Please design the floor and back of the dumper's digging bucket. Arms swing it up through 115 degrees. Lowered, its floor lies level just over the ground. Raised, the soil must slide off the back at about 45 degrees and fall into a skip 644 mm wide inside.

Two side plates carry the bucket and take the digging push. Their inner faces are 597.5 mm apart. They run 290 mm along the floor and 305 mm up the back, and from 225 mm up the back they turn inward by 22 degrees. A separate cutting edge, 70 mm deep, lies on the floor's front and overhangs it by 12 mm. One scoop weighs 800 N. Wet soil and stones, every day; 400 buckets a year.

Floor and back are one sheet with one fold, so no seam lies in the corner where soil packs. The swing sets the fold: for a level floor below and a 45 degree slide above, the two walls must stand 110 degrees apart. I use 110.5, which dips the floor's front by half a degree.

It is 3.04 mm S235. As a plain strip between the sides, the floor sees 800 N × 597.5 mm / 8 = 60 Nm, or about 134 MPa against 235, before the fold and the cutting edge help. The digging push goes through the side plates, so a thicker sheet would only add weight at the arms' end.

The back's upper corners are cut to follow the sides, which narrows it from 597 to 533 mm. Soil therefore leaves about 55 mm inside each wall of the skip. The blank is laser cut, folded on a 4 mm inside radius, welded to the sides and powder coated.

CAD program (OpenSCAD, mm):

```openscad
// Bucket shell. The back wall runs from the heel toward -y; its corners follow the flared sides.

$fn = 96;
eps = 0.01;

T3 = 3.04;
T13 = 12.7;
SIDES = [1, -1];  // right, left

SKIP_X = 325;
ANGLE = [57.15, 76.2, 6.35];
BRACKET_X = SKIP_X + T13;
CRANK_GAP = 20.5;
SHOVEL_RAM_X = BRACKET_X + (ANGLE[0] - ANGLE[2]) / 2;
SHOVEL_X = SHOVEL_RAM_X + CRANK_GAP / 2;
MOUNT = [69.85, 50.8, 6.35];
BUCKET_X = SHOVEL_X - MOUNT[0];
BUCKET_BACK = 305;
BUCKET_FLOOR = 290;
BUCKET_ANGLE = 69.5;
CREASE = 225;
FLARE = 22;
BUCKET_SIDE_T = 4.76;
CREASE_R = 9;
BEND_R = 4;  // inside the fold

x = BUCKET_X - BUCKET_SIDE_T;
cut = (BUCKET_BACK - CREASE) * tan(FLARE);

function polar(start, length, angle) = start + length * [cos(angle), sin(angle)];

// Points on an arc, from angle a to angle b
function arc(centre, r, a, b) =
    let (n = ceil($fn * abs(b - a) / 360))
    [for (i = [0:n]) polar(centre, r, a + (b - a) * i / n)];

// The folded sheet, with its bend rounded inside and out
module sheet() {
    lip = polar([0, 0], BUCKET_FLOOR, BUCKET_ANGLE);
    bend = polar([0, 0], (BEND_R + T3) / cos(BUCKET_ANGLE / 2), 90 + BUCKET_ANGLE / 2);

    rotate([90, 0, 90])
        linear_extrude(2 * x, center = true)
            polygon(concat(
                [[-BUCKET_BACK, 0]],
                arc(bend, BEND_R + T3, -90, BUCKET_ANGLE - 90),
                [lip, polar(lip, T3, BUCKET_ANGLE + 90)],
                arc(bend, BEND_R, BUCKET_ANGLE - 90, -90),
                [[-BUCKET_BACK, T3]]
            ));
}

// The back wall's corners, cut to the flare and rounded at the crease
module corner() {
    crease_y = -CREASE + CREASE_R * tan(FLARE / 2);  // where the rounding meets the side

    linear_extrude(20, center = true)
        polygon(concat(
            arc([x - CREASE_R, crease_y], CREASE_R, 0, -FLARE),
            [
                [x - cut - eps * tan(FLARE), -BUCKET_BACK - eps],
                [BUCKET_X, -BUCKET_BACK - eps],
                [BUCKET_X, crease_y]
            ]
        ));
}

difference() {
    sheet();
    for (s = SIDES)
        mirror([s - 1, 0, 0])
            corner();
}
```
